This post guides the spring that presses a robot's drive wheel to the floor. It stands between a bottom plate and a deck whose facing sides are 197 mm apart; the plate has a seat bored 12 mm wide and 2 mm deep, the deck one of 9.8 mm and the same depth, each with a 6.6 mm hole through its middle. Measured from the plate's top, a plastic bush of 12.3 mm bore slides on the post up to 112 mm, and the spring's upper seat, of 12.2 mm bore, needs an adjustable stop near 156 mm that takes 350 N upward, in dusty indoor air, for 120 posts a year.

A plastic bush wants a smooth, rustless track, so I start from ground 12 mm bar in stainless 303, which also turns well. The length is 197 + 2 + 2 = 201 mm, so both ends rest on the floors of their seats.

The foot is eased to 11.97 mm to enter its bore. The head is turned to 9.77 mm for its last 3 mm. That centres it in the deck and is small enough for M12 nuts to pass.

The adjustable stop is a pair of thin nuts on an M12 thread, locked against each other. The thread runs from 129 to 196 mm above the plate. It starts 17 mm above the bush's highest point, so the bush never rubs on it. An M6 thread in each end, drilled 22 mm deep, holds the post to plate and deck.

The part in CadQuery (millimetres):

```python
"""Guide post. A pilot at each end; the upper one passes the preload nuts. Origin on its lower end, 2 mm below the plate's top; z is up."""

import cadquery as cq

PLATE_Z = 22
PLATE_T = 6
DECK_Z = 225
RUN = 0.03
GUIDE_D = 12
GUIDE_PILOT_D = 9.8
GUIDE_SUNK = 2
PLATE_TOP = PLATE_Z + PLATE_T
POST_L = DECK_Z - PLATE_TOP
GUIDE_L = POST_L + 2 * GUIDE_SUNK


def turned(profile):
    """Revolves a profile of (diameter, z) about Z."""
    points = [(d / 2, z) for d, z in profile]
    return cq.Workplane("XZ").polyline(points).close().revolve(360, (0, 0), (0, 1))


def tapped_ends(body, d, depth, length):
    """A blind hole in each end, ending in the drill's point."""
    tip = depth + 0.3 * d
    lower = turned([(0, 0), (d, 0), (d, depth), (0, tip)])
    upper = turned([(0, length), (d, length), (d, length - depth), (0, length - tip)])
    return body.cut(upper).cut(lower)


TAP_DEPTH = {4: 12, 5: 15, 6: 22}
LEAD_IN = 0.5

foot, head, pilot, c = GUIDE_D - RUN, GUIDE_PILOT_D - RUN, GUIDE_SUNK + 1, LEAD_IN
post = turned([(0, 0), (foot - 2 * c, 0), (foot, c), (foot, pilot), (GUIDE_D, pilot + c), (GUIDE_D, GUIDE_L - pilot - 1),
               (head, GUIDE_L - pilot), (head, GUIDE_L - c), (head - 2 * c, GUIDE_L), (0, GUIDE_L)])
post = tapped_ends(post, 6, TAP_DEPTH[6], GUIDE_L)

result = post
```
